A steel column helps to carry a crane-like runway. Its foot widens toward the floor and is closed by panels. This panel closes the outer side.

- Column: 350 mm square tube, centred on this side of the foot. The panel lies against its outer face.
- Below: a flat base plate, which is the datum for heights.
- Left and right: sloping side panels. Their inner faces run from 320 mm off the column's axis at the base to 175 mm at 950 mm up. They end in the plane of the column's outer face.
- Load: the runway pushes sideways, in the panel's plane, with up to 2.8 kN at 3.5 m over the floor. That is a sixth of the 16.8 kN that the machine's drives can give along its runways.
- Indoors, with dust and oil mist.
- 72 a year, six in each machine.

The panel has to close the foot and help it against the sideways push. A flat trapezoid does both: 640 mm wide at the base, 350 mm at the top and 950 mm high. It is laser-cut from 6 mm S235, welded in and painted with the column.

Its slanted edges follow the inner faces of the side panels, so the plates meet corner to corner. That leaves an open groove for the weld, and no edge needs a bevel. The tube's designer is asked to leave out its own seam with the base plate on this side, over the full 350 mm: a fillet with 5 mm legs there would hold the panel's lower edge 5 mm off the tube. The panel's seams at its base and top take its place.

Even if it took the whole push without the tube, 6 mm would be enough. At its top edge, 2.5 m under the load, 7 kNm on a section of 350 x 6 mm gives 57 MPa. At the base, 9.7 kNm on 640 x 6 mm gives 24 MPa.

The model, in CadQuery:

```python
"""Foot heel, drawn lying flat: y runs up from the base plate, and z = 0 lies against the column."""

import math
import cadquery as cq

COLUMN = 350
BASE_Z = 20
BASE_T = 30
FOOT_HALF = 320
FOOT_TOP = 1000
FOOT_T = 6
BASE_TOP = BASE_Z + BASE_T
FOOT_H = FOOT_TOP - BASE_TOP


def panel(outline, t):
    return cq.Workplane("XY").polyline(outline).close().extrude(t)


flare = 0

slant = math.hypot(FOOT_H, flare)

result = panel([(-FOOT_HALF, 0), (FOOT_HALF, 0), (COLUMN / 2, slant), (-COLUMN / 2, slant)], FOOT_T)
```
